- Keeps a pair of angular contact bearings in the bracket of a vertical ball screw.
- Datum: screw axis and the bracket's top face.
- Bearings: 26 mm outside; the upper outer ring stands 0.2 mm above the bracket. Inner ring and screw shoulder turn within 16 mm diameter.
- Four M3 screws on a 31 mm square pass down through the bracket into the motor's standoffs.
- Two polyurethane buffers, 10 mm in diameter, stand on the bracket 27 mm to either side of the axis.
- The ball nut comes down to 16 mm above the bracket.
- Load: 400 N upward from the outer ring, when the lift is driven down against an obstacle.
- Make 40 a year.

The cap must press on the outer ring and on nothing else. Its 22 mm bore overlaps that ring by 2 mm all round and clears the turning parts by 3 mm. Because the ring stands 0.2 mm proud, the screws clamp the bearings before the cap can reach the bracket.

It is a flat 42 mm square with 3.4 mm holes on the 31 mm pattern, which leaves 1 mm to each buffer. With its screw heads it rises 6.2 mm, well under the nut.

Thickness is 3 mm. The cap bends most across its middle, where the bore leaves 20 mm of width: 20 x 3² / 6 = 30 mm³. The two screws on one side pull 15.5 mm from that line, and half the ring pushes back 7.6 mm from it. At 100 N a screw, the load gives 200 x 7.9 / 30 = 53 MPa.

Tightening bends it more. The usual 1.2 N m for M3 pulls about 2,000 N a screw, and would bend the cap for good. So tighten these screws to 0.15 N m only, with thread lock: 150 / (0.2 x 3) = 250 N a screw, or 500 x 7.9 / 30 = 132 MPa. With the load's 53 MPa on top that is 185 MPa, under the 205 MPa at which 304 yields. The four screws hold the ring with 1,000 N against the load's 400 N.

I laser cut it from 304 and tumble the edges. It needs no paint, which would creep under the clamped faces.

The part in build123d (millimetres):

```python
"""Bearing cap. Origin on the screw's axis, at the cap's underside, which lies 0.2 above the bracket's top face."""

from functools import cache
from typing import NamedTuple
from build123d import *

NIP = 0.2  # bearings stand so far proud of their seats, for their caps to clamp them
NEMA17 = (42, 31, 22)
SCREW_Y = -26
Z_MOTOR_Z = 92
STANDOFF_L = 44
BRACKET_Z = Z_MOTOR_Z + STANDOFF_L
BRACKET_H = 22
CAP_T = 3
BRACKET_TOP = BRACKET_Z + BRACKET_H
UP = (0, 0, 1)
DOWN = (0, 0, -1)


def aim(point, way, x_dir=None):
    """Frame at a point, with z along way."""
    return Plane(origin=point, z_dir=way, x_dir=x_dir).location


def grid(xs, ys, zs):
    return [(x, y, z) for x in xs for y in ys for z in zs]


def both(v, middle=0):
    return (middle - v, middle + v)


def spot(frame, point):
    return tuple((frame * Pos(*point)).position)


def heading(frame, way):
    return tuple(round(v, 6) for v in Vector(spot(frame, way)) - frame.position)


CLEAR = {2: 2.4, 2.5: 2.9, 2.9: 3.4, 3: 3.4, 4: 4.5, 5: 5.5, 6: 6.6}
COUNTERBORE = {2: 4.4, 2.9: 6.5, 3: 6.5, 4: 8, 5: 10, 6: 11}
CAP = "ISO4762"
SUNK = "ISO10642"


class Screws(NamedTuple):
    """Like screws that point one way; seats are the points under their heads."""
    kind: str
    d: float
    length: float
    way: tuple
    seats: list

    def at(self, frame):
        return self._replace(way=heading(frame, self.way), seats=[spot(frame, p) for p in self.seats])

    def inside(self, frame):
        return self.at(frame.inverse())

    def flipped(self, axis=0):
        turn = lambda p: tuple(-v if k == axis else v for k, v in enumerate(p))
        return self._replace(way=turn(self.way), seats=[turn(p) for p in self.seats])

    def places(self, frames):
        return [frame * aim(p, tuple(-v for v in self.way)) for frame in frames for p in self.seats]


CAP_SCREWS = Screws(CAP, 3, 30, DOWN, grid(both(NEMA17[1] / 2), both(NEMA17[1] / 2, SCREW_Y), [BRACKET_TOP + NIP + CAP_T]))
ADD, CUT = Mode.ADD, Mode.SUBTRACT
STANDING = (Align.CENTER, Align.CENTER, Align.MIN)


def rounds(d, points, way, length, mode=ADD):
    """Cylinders that start at the points and run along way."""
    with Locations(*[aim(p, way) for p in points]):
        Cylinder(d / 2, length, align=STANDING, mode=mode)


def bore(d, points, way, depth):
    rounds(d, points, way, depth, CUT)


def level(z):
    return Plane.XY.offset(z)


def rect(x0, x1, y0, y1, r=0):
    return [(x0, y0, r), (x1, y0, r), (x1, y1, r), (x0, y1, r)]


def prism(plane, corners, depth, mode=ADD):
    """Extrudes a polygon; a corner's third number is its radius."""
    with BuildSketch(plane) as outline:
        Polygon(*[c[:2] for c in corners], align=None)
        for x, y, *radius in corners:
            if radius and radius[0]:
                fillet(outline.vertices().sort_by_distance((x, y, 0))[0], radius[0])
    extrude(outline.sketch, amount=depth, dir=plane.z_dir, mode=mode)


def clearance(screws, sink=0, reach=None):
    """Clearance holes for a set of screws, counterbored by sink, or countersunk."""
    bore(CLEAR[screws.d], screws.seats, screws.way, reach or screws.length)
    if sink:
        bore(COUNTERBORE[screws.d], screws.seats, tuple(-v for v in screws.way), sink)
    if screws.kind == SUNK:
        with Locations(*[aim(p, screws.way) for p in screws.seats]):
            Cone(1.12 * screws.d, screws.d / 2, 0.62 * screws.d, align=STANDING, mode=CUT)


@cache
def make_bearing_cap():
    with BuildPart() as cap:
        prism(level(0), rect(-21, 21, -21, 21, 4), CAP_T)
        bore(22, [(0, 0, 0)], UP, CAP_T)
        clearance(CAP_SCREWS.at(Pos(0, -SCREW_Y, -BRACKET_TOP - NIP)))
    return cap.part


result = make_bearing_cap()
```
